Inside a robot's shoulder housing, one upright carries a 6208 ball bearing (80 mm outside, 18 mm wide) that goes in from the right. From its axis, forward and up, the housing's faces are: base at -100, rear wall at -80, front wall at +100 from -50 upward, lid at +131, and a sloping plate from (65, -100) to (100, -50). The base has M10 screws at -45 and +30 and 12 mm dowels at -20 and +52. The walls have dowels at height +40 and M8 screws at -83, 0 and +111 behind, -15 and +117 in front. The lid's M6 screws are at -45 and +65, and the slope has one M5 in its middle. All these screws and dowels lie in one plane, 8.5 mm right of the bearing's left face. A 144 mm nut turns 5.9 mm left of the bearing; the next clutch starts 46 mm right of the bearing's left face. The worm pushes the shaft both ways; to the right, a collar at the shaft's other end stops it after 0.3 mm. Overload puts 15.4 kN on the bearing. Ten a year.

Everything here hangs on the bearing's place relative to five faces, so I mill the piece from 6061 plate and let the drilling jig locate on the finished seat. At 15.4 kN the seat sees 15,400 / (80 × 18) = 11 MPa, which aluminium takes easily.

The plate is 25 mm thick, which gives the edges room for M10 threads. The seat is 21 mm deep and 0.02 mm under the bearing's size. A 72 mm bore behind it leaves a lip 4 mm high and 4 mm thick as a stop, and the left face ends 1.9 mm short of the turning nut. A lead-in starts the bearing straight.

Screws alone would let the housing shift within their clearance. Four 12 mm dowel holes, two below and one at each wall, fix the plate, and are reamed with the neighbours bolted on.

CAD program (build123d, mm):

```python
"""Elbow cheek. x is forward, y is up, and z runs to the right from the left face; the bearing's axis stands at x = 120, y = 695."""

from math import radians, tan
from build123d import *

SHOULDER_Y, SHOULDER_Z = 120, 695
CASE_Z = 595
CASE_TOP = 826
CASE_REAR = 40
CASE_FRONT = 220
CHIN_Y = 185
CHIN_Z = 645
CHEEK_T = 25
CHEEK_SEAT = 21
BASE_SCREW_YS, LID_SCREW_YS, REAR_SCREW_ZS, FRONT_SCREW_ZS = (75, 150), (75, 185), (612, 695, 806), (680, 812)
DOWEL_D, DOWEL_L, BASE_DOWEL_YS, WALL_DOWEL_Z = 12, 28, (100, 172), 735
PITCH = {3: 0.5, 4: 0.7, 5: 0.8, 6: 1, 8: 1.25, 10: 1.5, 12: 1.75, 14: 2}
TAP_DRILL = {3: 2.5, 4: 3.3, 5: 4.2, 6: 5, 8: 6.8, 10: 8.5, 12: 10.2, 14: 12}
PRESS = 0.02  # interference of the bearing's seat
LEAD_IN = 0.8
BEARINGS = {"6205": (25, 52, 15, 33.6), "6008": (40, 68, 15, 50), "6208": (40, 80, 18, 53), "32006": (30, 55, 17, 42), "32011": (55, 90, 23, 71), "32012": (60, 95, 23, 76)}  # bore, outside, width, inner ring
DOWN = (Align.CENTER, Align.CENTER, Align.MAX)
CUT = Mode.SUBTRACT


def facing(at, out, x=None):
    return Plane(at, x_dir=x, z_dir=out).location


def outline(points, radius=0):
    with BuildSketch() as shape:
        Polygon(*points, align=None)
        if radius:
            fillet(shape.vertices(), radius)
    return shape.sketch


def drilled(places, d, depth):
    with Locations(*places):
        Cylinder(d / 2, depth, align=DOWN, mode=CUT)


def tapped(places, d, depth):
    """Blind threads; the tap drill runs three pitches deeper and ends in its point."""
    r, deep = TAP_DRILL[d] / 2, depth + 3 * PITCH[d]
    drilled(places, d, depth)
    drilled(places, 2 * r, deep)
    with Locations(*[p * Pos(0, 0, -deep) for p in places]):
        Cone(0, r, r * tan(radians(31)), align=DOWN, mode=CUT)


def lead_in(places, d):
    with Locations(*places):
        Cone(d / 2 - LEAD_IN, d / 2 + LEAD_IN, 2 * LEAD_IN, align=DOWN, mode=CUT)


CHIN = facing(((CHIN_Y + CASE_FRONT) / 2, (CASE_Z + CHIN_Z) / 2, 0), (CHIN_Z - CASE_Z, CHIN_Y - CASE_FRONT, 0), (0, 0, 1))


def cheek(bearing, way, depth):
    """One upright of the shoulder housing, with a bearing seat that opens to the right (1) or left (-1); four dowels keep it in line with the others."""
    outside, mid = BEARINGS[bearing][1], CHEEK_T / 2
    mouth = facing((SHOULDER_Y, SHOULDER_Z, mid + way * mid), (0, 0, way))
    extrude(outline([(CASE_REAR, CASE_Z), (CHIN_Y, CASE_Z), (CASE_FRONT, CHIN_Z), (CASE_FRONT, CASE_TOP), (CASE_REAR, CASE_TOP)]), CHEEK_T)
    drilled([mouth], outside - 8, CHEEK_T)
    drilled([mouth], outside - PRESS, depth)
    lead_in([mouth], outside - PRESS)
    drilled([facing((y, CASE_Z, mid), (0, -1, 0)) for y in BASE_DOWEL_YS] + [facing((y, WALL_DOWEL_Z, mid), (s, 0, 0)) for y, s in ((CASE_REAR, -1), (CASE_FRONT, 1))], DOWEL_D, DOWEL_L / 2 + 2)
    tapped([facing((y, CASE_Z, mid), (0, -1, 0)) for y in BASE_SCREW_YS], 10, 23)
    tapped([facing((y, CASE_TOP, mid), (0, 1, 0)) for y in LID_SCREW_YS], 6, 13)
    tapped([facing((CASE_REAR, z, mid), (-1, 0, 0)) for z in REAR_SCREW_ZS] + [facing((CASE_FRONT, z, mid), (1, 0, 0)) for z in FRONT_SCREW_ZS], 8, 18)
    tapped([Pos(0, 0, mid) * CHIN], 5, 11)


with BuildPart() as plate:
    cheek("6208", 1, CHEEK_SEAT)

result = plate.part
```
